- One of two equal side plates that carry a tilting camera in the nose of a small quadcopter. Keep it light.
- Datum: the camera's pivot axis, x towards the tail, z up.
- Floor and roof plates, 2 mm thick, have their inner faces at z = ±15. Each has slots 6.1 x 2.2 mm with round ends, centred at x = -0.3 and 19.3.
- The camera is 19 mm wide between the plates, with an M2 thread in each side. A light spring under the screw's head presses the plate against it with 40 N, and the tilt is set by hand.
- Longer cameras must be able to sit further back.
- A post of 5.5 mm diameter stands 9 mm ahead of the pivot and overlaps the plate's line.
- 1,000 a year.

The plate is trapped between floor and roof, so it needs no screws of its own. I rout it from 2 mm phenolic laminate, which enters the 2.2 mm slots with 0.1 mm of play on each face. Four tabs, 3.5 mm wide and 2 mm high, end flush with the outer faces of floor and roof. Shoulders outside the tabs set the 30 mm height, and their inside corners have the router's 1.1 mm radius, for which the slots leave room.

The pivot hole is 2.2 mm. A second one 3.6 mm behind it takes a longer camera. The front edge stops 5 mm ahead of the pivot, which leaves 1.3 mm to the post.

The spring's 40 N is small for the sheet, so two windows and a cut-back rear edge save weight. The outline is the same above and below the pivot, so one piece serves left and right.

The model, in CadQuery:

```python
"""Camera plate, drawn lying flat: x towards the tail, y is the brief's z. The origin is midway between the tabs, 9.5 mm behind the pivot axis."""

import math
import cadquery as cq

PLATE_T = 2
LONG_POST = 30
INSIDE_R = 1.1  # least inside radius of the routed pieces
CAM_X = -70
CAGE_X = -60.5
TAB_IN = 7.5
TAB_OUT = 11
CAGE_H = LONG_POST / 2
CAGE_HALF = [(-14.5, 0, 0), (-14.5, 3, 3), (-11, 6.8, 2), (-14.5, 10, 2), (-13.8, CAGE_H, 0.5), (-TAB_OUT, CAGE_H, INSIDE_R), (-TAB_OUT, CAGE_H + PLATE_T, 0.4), (-TAB_IN, CAGE_H + PLATE_T, 0.4),
             (-TAB_IN, 11, 2), (TAB_IN, 11, 2), (TAB_IN, CAGE_H + PLATE_T, 0.4), (TAB_OUT, CAGE_H + PLATE_T, 0.4), (TAB_OUT, CAGE_H, INSIDE_R), (14.5, CAGE_H, 0.5), (14.5, 10.5, 1.5), (11, 6.5, 5), (8, 0, 2)]
CAGE_WINDOW = [(-8, 4.8, INSIDE_R), (-8, 7.4, INSIDE_R), (3, 7.4, 3), (8.5, 10, INSIDE_R), (7.3, 6, 3), (2, 1.4, 1.5), (-1.5, 4.8, 2)]
PIVOT_STEP = 3.6
M2_CLEAR = 2.2


def flipped(corners):
    return [(x, -y, r) for x, y, r in reversed(corners)]


def both_sides(half):
    """The whole outline from its +y half. Sharp points on the centre line only mark where the half ends."""
    return [c for c in half if c[1] or c[2]] + flipped([c for c in half if c[1]])


def outline(corners):
    """A closed wire from corners (x, y, radius): straight lines and tangent arcs."""
    points, bends = [cq.Vector(x, y) for x, y, _ in corners], []
    for k, (_, _, radius) in enumerate(corners):
        at = points[k]
        back, on = (points[k - 1] - at).normalized(), (points[(k + 1) % len(points)] - at).normalized()
        half = back.getAngle(on) / 2
        reach = radius / math.tan(half)
        bends.append((at + back * reach, at + (back + on).normalized() * (radius / math.sin(half) - radius), at + on * reach))
    last = bends[0][0]
    wire = cq.Workplane("XY").moveTo(last.x, last.y)
    for start, middle, end in bends:
        if (start - last).Length > 1e-5:
            wire = wire.lineTo(start.x, start.y)
        wire = wire.threePointArc((middle.x, middle.y), (end.x, end.y))
        last = end
    return wire.close()


plate = outline(both_sides(CAGE_HALF)).extrude(PLATE_T / 2, both=True)
for window in (CAGE_WINDOW, flipped(CAGE_WINDOW)):
    plate = plate.cut(outline(window).extrude(PLATE_T, both=True))

result = (
    plate.faces(">Z")
    .workplane(origin=(0, 0, 0))
    .pushPoints([(CAM_X - CAGE_X, 0), (CAM_X - CAGE_X + PIVOT_STEP, 0)])
    .hole(M2_CLEAR)
)
```
